On top of a camera drone a 63 x 44 mm circuit board with 8 mm corner radii needs a cover; 500 are needed a year. From the board's centre and top face, an XT60 outlet stands at (−14.5, −2). It is 15.6 x 8.2 mm up to 10.5 mm, then 13.4 x 6 mm up to 18 mm, where a plug of 15.6 x 8.2 mm closes round it. A push button at (13, −2) has a body 8.5 mm square and 6.5 mm high, and a round cap 7.5 mm across that reaches 13 mm. Tapping screws of 2.2 mm come up through the board at (±21.5, −14.5) and (±26, 14.5), and reach 6.4 mm above it. Crews plug and unplug the outlet by hand, often at a slant, in full sun, and must be able to press the button without looking.

The cover matches the board's outline and is 8.5 mm high, which leaves 7 mm inside: 0.5 mm over the button's body and 0.6 mm over the screw tips. Four bosses, 4.4 mm across with 1.75 mm pilots, stand on the board and take the screws, so no fastener shows from above.

Slanted plugging would strain the outlet's solder joints. A shroud with a 1.2 mm wall rises 8 mm round the outlet and steadies its housing and the plug from the side, with about 0.4 mm of play on each side at the mouth and, because of the draft, 0.5 mm at the housing. The outlet still stands 1.5 mm proud.

A raised bezel rings the button's 8 mm hole so that a finger finds it, and the cap stands 3.3 mm above it.

ASA resists sunlight, and moulding forms shroud, bezel and bosses in one shot. Walls are 1.5 mm, the sides draft 1.5° and the shroud 1°. All openings face up, so a two-plate mould parted at the rim is enough.

The part in CadQuery (millimetres):

```python
"""Case. Cover of the panel board, with a shroud round the XT60 outlet and a bezel round the safety button."""

import cadquery as cq

DRAFT = 1.5
SHELL_WALL = 1.5
CASE = (63, 44, 8.5)
CASE_CORNER = 8
CASE_CROWN = 4.5
CASE_SCREWS = ((21.5, -14.5), (26, 14.5))
CASE_BOSS_D, CASE_BOSS_FOOT, CASE_PILOT = 4.4, 0.4, 1.75
SHROUD_AT, SHROUD_H, SHROUD_WALL, SHROUD_BORE = (-14.5, -2), 8, 1.2, (16.4, 9)
SHROUD_FOOT = 1.2
BUTTON_AT = (13, -2)
BUTTON_D = 7.5
BEZEL_D, BEZEL_H = 11.5, 1.2


def both(*points):
    """Each point and its mirror image across the centre line."""
    return [(side * p[0], *p[1:]) for p in points for side in (-1, 1)]


CASE_POSTS = both(*CASE_SCREWS)


def rounded(length, width, radius):
    """A rectangle with rounded corners."""
    return cq.Sketch().rect(length, width).vertices().fillet(radius)


def posts(r1, r2, height):
    """A cone at each of the case's screws."""
    cone = cq.Solid.makeCone(r1, r2, height)
    return cq.Workplane().pushPoints(CASE_POSTS).eachpoint(lambda loc: cone.moved(loc), True)


def case_body(wall=0.0):
    """The case's outer form with the socket's shroud, or with a wall the room inside it."""
    body = (
        cq.Workplane()
        .placeSketch(rounded(CASE[0] - 2 * wall, CASE[1] - 2 * wall, CASE_CORNER - wall))
        .extrude(CASE[2] - wall, taper=DRAFT)
        .faces(">Z").edges().fillet(CASE_CROWN - wall)
    )
    grow = 0 if wall else SHROUD_WALL
    length, width = (bore + 2 * grow + 0.3 for bore in SHROUD_BORE)
    shroud = (
        cq.Workplane(origin=(*SHROUD_AT, CASE[2] - SHELL_WALL))
        .placeSketch(rounded(length, width, 1.2 + grow))
        .extrude(SHROUD_H + SHELL_WALL, taper=1)
    )
    body = body.union(shroud)
    if not wall:
        x, y = SHROUD_AT
        foot = cq.selectors.BoxSelector(
            (x - length / 2 - 1, y - width / 2 - 1, CASE[2] - 0.1),
            (x + length / 2 + 1, y + width / 2 + 1, CASE[2] + 0.1),
        )
        bezel = cq.Solid.makeCone(
            BEZEL_D / 2, (BEZEL_D - BEZEL_H) / 2, BEZEL_H, cq.Vector(*BUTTON_AT, CASE[2])
        )
        body = body.edges(foot).fillet(SHROUD_FOOT).union(cq.Workplane(obj=bezel))
    return body


inside = CASE[2] - SHELL_WALL
button_hole = cq.Workplane().center(*BUTTON_AT).circle(BUTTON_D / 2 + 0.25).extrude(2 * CASE[2])

result = (
    case_body()
    .cut(case_body(SHELL_WALL))
    .union(posts(CASE_BOSS_D / 2, CASE_BOSS_D / 2 + 0.15, inside + 0.3))
    # only the bosses that stand clear of the crown meet the roof in a full circle
    .edges().filter(lambda e: e.IsClosed() and abs(e.Center().z - inside) < 0.1)
    .fillet(CASE_BOSS_FOOT)
    .cut(posts(CASE_PILOT / 2 + 0.07, CASE_PILOT / 2 - 0.07, inside))
    .cut(button_hole)
)
```
